Seven kilograms of brim-full coolant tank and electrical units rest on this bridge inside a chiller; in mm from the tank's centreline, the cabinet's rear face and the tank pad's seat, the 176 x 316 pad is centred at y 169, and two 31 mm lagged hoses drop at (0, 169) and (16, 91). The rear panel's inner face is at y 1.2, with M5 screws at x -23 and 45, z 11.7; a front ledge lies on top at z 0, with M5 screws at x -64 and 66, y 588; and a condenser roof at z -40.7 can bear load from y 500 to 603. Underneath hang units on M4 screws at (-19 and 41, 396 and 433), (-40 and 62, 474) and (26, 292 and 352); a tank strap comes down at x ±94, y 256, to M5 screws at z -12, an earth lead ends on an M5 screw at x -94, y 472, z -14, cables run along both sides, drips are possible, and 2,000 are made yearly.

The bridge spans 595 mm with its load near the rear. A flat 1.21 mm sheet would sag by about 34 mm under the tank. Two side lips, 24 mm deep, cure that: the moment is 69 N x 168 x 427 / 595 = 8,300 N·mm, and the lips alone carry it at about 45 MPa, measured through their slots.

The sheet is galvanised, because coolant may drip on it, and is cut flat and bent. It is 188 mm wide, so the strap lies flat against the lips. At the rear an 84 mm wide tab turns up to the panel. At the front a 168 mm wide leg turns down onto the condenser's roof, so the front ledge need not carry the tank.

Hoses pass through 34 mm holes, 1.5 mm clear of their lagging all round. Clinch nuts take all the screws. Each lip has eight 9 x 3.5 mm slots near its edge, which leave a bar for a cable tie.

The part in FreeCAD (millimetres):

```python
"""Tray, in the cabinet's coordinates: the brief's x 0 lies at x -76 here and its z 0 at z 430.79; y is the same."""

import math
import FreeCAD as App
import Part
from FreeCAD import Vector

T, BASE_T = 1.21, 3.42  # 18 and 10 gauge, bent to an inner radius of one thickness
CORNER = 2 * T + 0.3  # a flange ends so far short of the next wall
CLINCH = {4: 5.4, 5: 6.4}  # self-clinching nuts: hole
CASTOR_H = 70
DECK = CASTOR_H + BASE_T
SHELF = 432
SHELF_Y = 580
TRAY_X, TRAY_W, TRAY_Z, TRAY_LIP = -76, 188, SHELF - T, 24
FOAM_T = 6
TANK = Vector(TRAY_X, 169, TRAY_Z + FOAM_T)
STRAP_Y = 256
TONGUE_XS = (-99, -31)
TIE_YS, TIE_Z = (110, 175, 232, 280, 346, 390, 435, 495), TRAY_Z - TRAY_LIP
TERMINAL_BLOCK, SUPPLY = Vector(-70, 322, TRAY_Z - T), Vector(-65, 474, TRAY_Z - T)  # all to the rear of the condenser, within reach from the sides
RELAYS = [Vector(-65, y, TRAY_Z - T) for y in (396, 433)]
RELAY_PITCH, SUPPLY_PITCH, TERMINAL_PITCH = 60, 102, 60
EVAP = Vector(69, T + 8, 415.5)
EVAP_SIZE = (78, 50, 213)
EVAP_BOSS = 15
EVAP_MOUTH = EVAP.y + EVAP_SIZE[1] + EVAP_BOSS
HOSE_OD = 19
ELBOW_AXIS = 17  # from a port's face to the tail of its elbow
FEED_SPIGOT, CHILLED_SPIGOT = TANK, Vector(-60, EVAP_MOUTH + ELBOW_AXIS, TANK.z)
TUBE_PITCH = 30
PASSES = 10
FIN_H = PASSES * TUBE_PITCH
COIL_Z = DECK + 14
ROOF = COIL_Z + FIN_H + 1.5
X, Y, Z = Vector(1, 0, 0), Vector(0, 1, 0), Vector(0, 0, 1)

TRAY_SCREWS = [Vector(x, T, 442.5) for x in TONGUE_XS]
SHELF_SCREWS = [Vector(x, SHELF_Y + 8, SHELF - T) for x in (-140, -10)]
STRAP_SCREWS = [Vector(TRAY_X + s * TRAY_W / 2, STRAP_Y, TRAY_Z - 12) for s in (-1, 1)]
UNIT_SCREWS = [unit + step * s for unit, step in (
    *[(relay, X * RELAY_PITCH) for relay in RELAYS], (SUPPLY, X * SUPPLY_PITCH),
    (TERMINAL_BLOCK + X * 20, Y * TERMINAL_PITCH)) for s in (-0.5, 0.5)]
TRAY_EARTH = Vector(TRAY_X - TRAY_W / 2, 472, TRAY_Z - 14)


def rounded(points, radius):
    """Edges along the points, with the right-angled corners rounded."""
    edges = []
    start = points[0]
    for a, p, b in zip(points, points[1:], points[2:]):
        u, v = (p - a).normalize(), (b - p).normalize()
        before, after = p - u * radius, p + v * radius
        middle = p + (v - u) * (radius * (1 - math.sqrt(0.5)))
        edges.append(Part.LineSegment(start, before).toShape())
        edges.append(Part.Arc(before, middle, after).toShape())
        start = after
    edges.append(Part.LineSegment(start, points[-1]).toShape())
    return edges


def folded(corners, sweep):
    """Bent sheet. The corners trace the outer face of its section; the metal lies inside the bends."""
    legs = [(b - a).normalize() for a, b in zip(corners, corners[1:])]
    inner = [corners[0] + legs[1] * T]
    inner += [p + (v - u) * T for p, u, v in zip(corners[1:], legs, legs[1:])]
    inner.append(corners[-1] - legs[-2] * T)
    edges = rounded(corners, 2 * T)
    edges.append(Part.LineSegment(corners[-1], inner[-1]).toShape())
    edges += rounded(inner[::-1], T)
    edges.append(Part.LineSegment(inner[0], corners[0]).toShape())
    return Part.Face(Part.Wire(edges)).extrude(sweep)


def holes(points, axis, d, reach=4):
    return [Part.makeCylinder(d / 2, 2 * reach, p - axis * reach, axis) for p in points]


def slot(start, length, width, sweep):
    """A slot along y, centred on start."""
    r = width / 2
    a = length / 2 - r
    edges = [
        Part.LineSegment(start + Vector(0, -a, -r), start + Vector(0, a, -r)),
        Part.Arc(start + Vector(0, a, -r), start + Vector(0, a + r, 0), start + Vector(0, a, r)),
        Part.LineSegment(start + Vector(0, a, r), start + Vector(0, -a, r)),
        Part.Arc(start + Vector(0, -a, r), start + Vector(0, -a - r, 0), start + Vector(0, -a, -r)),
    ]
    return Part.Face(Part.Wire([e.toShape() for e in edges])).extrude(sweep)


left, right, front = TRAY_X - TRAY_W / 2, TRAY_X + TRAY_W / 2, SHELF_Y + 17

pan = folded([Vector(right, 12, TIE_Z), Vector(right, 12, TRAY_Z), Vector(left, 12, TRAY_Z), Vector(left, 12, TIE_Z)],
             Y * (front - CORNER - 12))
x = TONGUE_XS[0] - 8
tongue = folded([Vector(x, T, TRAY_Z + 20), Vector(x, T, TRAY_Z - T), Vector(x, 30, TRAY_Z - T)],
                X * (TONGUE_XS[1] + 8 - x))
x = left + 10
leg = folded([Vector(x, front, ROOF + T), Vector(x, front, TRAY_Z), Vector(x, SHELF_Y, TRAY_Z)],
             X * (right - 10 - x))  # a leg stands on the condenser
tray = pan.multiFuse([tongue, leg]).removeSplitter()

cuts = holes([FEED_SPIGOT, CHILLED_SPIGOT], Z, HOSE_OD + 2 * FOAM_T + 3, 2 * FOAM_T)
cuts += holes(TRAY_SCREWS, Y, CLINCH[5])
cuts += holes(SHELF_SCREWS, Z, CLINCH[5])
cuts += holes(STRAP_SCREWS, X, CLINCH[5])
cuts += holes(UNIT_SCREWS, Z, CLINCH[4])
cuts += holes([TRAY_EARTH], X, CLINCH[5])
# each slot leaves a bar for a cable tie
cuts += [slot(Vector(left - 1, y, TIE_Z + 6), 9, 3.5, X * (TRAY_W + 2)) for y in TIE_YS]

result = tray.cut(cuts)
Part.show(result)
```
